Oil from a remote reservoir enters a steering pump through this line, at about 10 l/min and little pressure. It stands in a 14.2 mm bore, 5 mm deep, in a flat pad, passes a 14 × 2 mm O-ring and is brazed into a 4 mm plate on the pad. It must turn forward to a brazed hose end, whose 11.9 mm stub enters it by 5.5 mm; that end carries a hose about 22 mm across over a pulley whose rim stands 11 mm above the pad, and at least 15 mm must stay free between them. Sixty thousand a year go into a salty engine bay.

Mild steel tube of 14 × 1 mm fits the bore, the O-ring and the stub. Its 12 mm bore carries 10 l/min at 1.5 m/s, so a thin wall and a low speed go together. It is bent, brazed, plated and painted.

The pipe starts 4 mm below the pad, 1 mm short of the bore's floor. A straight run of 25.5 mm passes O-ring and plate and leaves 17.5 mm above them before the bend.

One 90° bend of 25 mm radius brings the axis to 46.5 mm above the pad. Under a 22 mm hose, 46.5 − 11 − 11 leaves 24.5 mm to the rim.

The last straight is 5.8 mm, just enough to take the stub's 5.5 mm before the tube begins to curve.

The model, in OpenSCAD:

```openscad
// Suction pipe.

$fn = 192;

PIPE_D = 14;
PIPE_WALL = 1;
PIPE_RUN = 25.5;
PIPE_BEND_R = 25;
PIPE_END = 5.8;
d = PIPE_D;
wall = PIPE_WALL;
run = PIPE_RUN;
radius = PIPE_BEND_R;
end = PIPE_END;

eps = 0.01;

// Solid rod along the pipe's path, lengthened by extra at both ends
module path(r, extra = 0) {
    translate([0, 0, -extra])
        cylinder(r = r, h = run + extra + eps);

    translate([radius, 0, run])
        rotate([90, 0, 0])
            rotate([0, 0, 90])
                rotate_extrude(angle = 90)
                    translate([radius, 0])
                        circle(r = r);

    translate([radius - eps, 0, run + radius])
        rotate([0, 90, 0])
            cylinder(r = r, h = end + extra + eps);
}

module pipe() {
    difference() {
        path(d / 2);
        path(d / 2 - wall, extra = 1);
    }
}

pipe();
```
